Wanted: a wheel for a push-along toy rover, fitted and removed by a child's fingers.

It runs on a fixed split pin, 3.2 mm across. From the pin's shoulder as datum, the tip is 5.15 mm out, and the last 0.85 mm carries a sprung lip, 3.65 mm across. The pin's root has a 0.4 mm fillet.

The rover's underside is 4.0 mm below the pin's axis and must clear the floor by at least 1 mm. A panel folds down beside the wheel, 8.1 mm from the axis. The pin should be hidden from outside.

One wheel may carry 10 N while rolling on a table. Four go on each toy, so we need 240,000 a year.

Floor clearance and the folding panel bracket the size. At 11.2 mm across, the wheel leaves 1.6 mm under the rover and 2.5 mm to the panel.

The bore is 3.4 mm, free on the 3.2 mm pin. Behind it is a window, 4.2 mm wide and 0.95 mm high, where the 3.65 mm lip springs out and catches 0.125 mm a side. The window is wider than the lip, so the wheel turns freely. A closed cap, 1.15 mm thick, hides the pin. It clears the pin's tip by 0.1 mm while the wheel stands 0.1 mm off the shoulder; pushed right in, the wheel meets the shoulder and the tip together. The bore's mouth is chamfered 0.3 mm to lead the lip in and clear the root's fillet.

A solid wheel would sink as it cools. A ring pocket, 3.1 mm deep, leaves walls of about 1 mm round the bore and the open end, and 1.6 mm at the rim's rib. Beside the window the wheel stays solid, 3.2 mm thick from the cap's face to the pocket's floor, so the cap may still sink there. If the first mouldings show it, the pressure must be held longer.

It is injection moulded in black ABS. Two slides form the grooved rim and the window.

Off its pin, the wheel is small enough to choke a young child: it drops easily into the small-parts test cylinder, 31.7 mm across. The toy is therefore not for children under three, and its pack must carry that warning.

The model, in OpenSCAD:

```openscad
// Wheel. Its axis is z, with the hub cap at z = 0 and the open side above. The pin's shoulder lies at z = 6.4, and the pin points down from it.

$fn = 96;
eps = 0.01;

WALL = 1.48;
DRAFT = 0.6;
CORE_DRAFT = 1.0;
EDGE_R = 0.15;
LEAD_IN = 0.3;
WHEEL_D = 11.2;
WHEEL_W = 6.3;
WHEEL_BED_D = 10.0;
WHEEL_FLANGE_W = 0.95;  // 0.7 is too thin to fill
WHEEL_RIB = [2.1, 4.3];  // from the outer face
CAP_T = 1.15;
CAP_GROOVE_D = [8.3, 9.5];
CAP_GROOVE_H = 0.2;
CAP_DIMPLE = [3.0, 0.12];  // across, deep
WHEEL_WINDOW_W = 4.2;
WHEEL_WINDOW_ANGLE = 45;  // from the notches
WHEEL_NOTCH = [2.2, 1.2];  // wide, deep
WHEEL_POCKET_D = [5.3, 8.0];
WHEEL_POCKET_H = 3.1;
WHEEL_BORE_D = 3.4;

function lean(height, draft = DRAFT) = height * tan(draft);

// Arc that rounds the convex corner p between a and b, counterclockwise
function rounded(a, p, b, r = EDGE_R, steps = 12) =
    let (
        u = (a - p) / norm(a - p),
        v = (b - p) / norm(b - p),
        half = acos(u * v) / 2,
        centre = p + (u + v) / norm(u + v) * r / sin(half),
        start = atan2(u[0], -u[1]),
        turn = 180 - 2 * half
    )
    [for (i = [0:steps])
        centre + r * [cos(start + turn * i / steps), sin(start + turn * i / steps)]];

rim = WHEEL_D / 2;
bed = WHEEL_BED_D / 2;
bore = WHEEL_BORE_D / 2;
rib_from = WHEEL_RIB[0];
rib_to = WHEEL_RIB[1];
groove_in = CAP_GROOVE_D[0] / 2;
groove_out = CAP_GROOVE_D[1] / 2;
pocket_in = WHEEL_POCKET_D[0] / 2;
pocket_out = WHEEL_POCKET_D[1] / 2;
dimple = CAP_DIMPLE[0] / 2;
dimple_h = CAP_DIMPLE[1];
slope = lean(WHEEL_POCKET_H, CORE_DRAFT);
floor_z = WHEEL_W - WHEEL_POCKET_H;

module outline() {
    flange_low = [rim, 0];
    flange_high = [rim, WHEEL_FLANGE_W];
    rib_low = [rim, rib_from + EDGE_R];
    rib_high = [rim, rib_to];
    polygon(concat(
        [[0, 0]],
        rounded([0, 0], flange_low, flange_high),
        rounded(flange_low, flange_high, [bed, CAP_T]),
        [[bed, CAP_T], [bed, rib_from]],
        rounded([bed, rib_from], rib_low, rib_high),
        rounded(rib_low, rib_high, [bed, rib_to + EDGE_R]),
        [[bed, rib_to + EDGE_R], [bed - lean(WHEEL_W - rib_to), WHEEL_W], [0, WHEEL_W]]
    ));
}

module profile() {
    difference() {
        outline();
        // groove in the cap
        polygon([[groove_in, -eps], [groove_out, -eps], [groove_out, 0],
                 [groove_out - EDGE_R, CAP_GROOVE_H], [groove_in + EDGE_R, CAP_GROOVE_H], [groove_in, 0]]);
        // dimple in the cap
        polygon([[-eps, -eps], [dimple, -eps], [dimple, 0],
                 [dimple - EDGE_R, dimple_h], [-eps, dimple_h]]);
        // pocket
        polygon([[pocket_in + slope, floor_z], [pocket_out - slope, floor_z], [pocket_out, WHEEL_W],
                 [pocket_out, WHEEL_W + eps], [pocket_in, WHEEL_W + eps], [pocket_in, WHEEL_W]]);
        // bore, open to the window
        polygon([[-eps, rib_from - eps], [bore, rib_from - eps], [bore, WHEEL_W - LEAD_IN],
                 [bore + LEAD_IN, WHEEL_W], [bore + LEAD_IN, WHEEL_W + eps], [-eps, WHEEL_W + eps]]);
    }
}

module wheel() {
    difference() {
        rotate_extrude() profile();
        // the window behind the cap takes the pin's lip
        translate([-WHEEL_D, -WHEEL_WINDOW_W / 2, CAP_T])
            cube([2 * WHEEL_D, WHEEL_WINDOW_W, rib_from - CAP_T]);
        // notches
        for (a = [0, 180])
            rotate([0, 0, a - WHEEL_WINDOW_ANGLE])
                translate([bed - WALL, -WHEEL_NOTCH[0] / 2, WHEEL_W - WHEEL_NOTCH[1]])
                    cube([2 * WALL, WHEEL_NOTCH[0], WHEEL_NOTCH[1] + eps]);
    }
}

wheel();
```
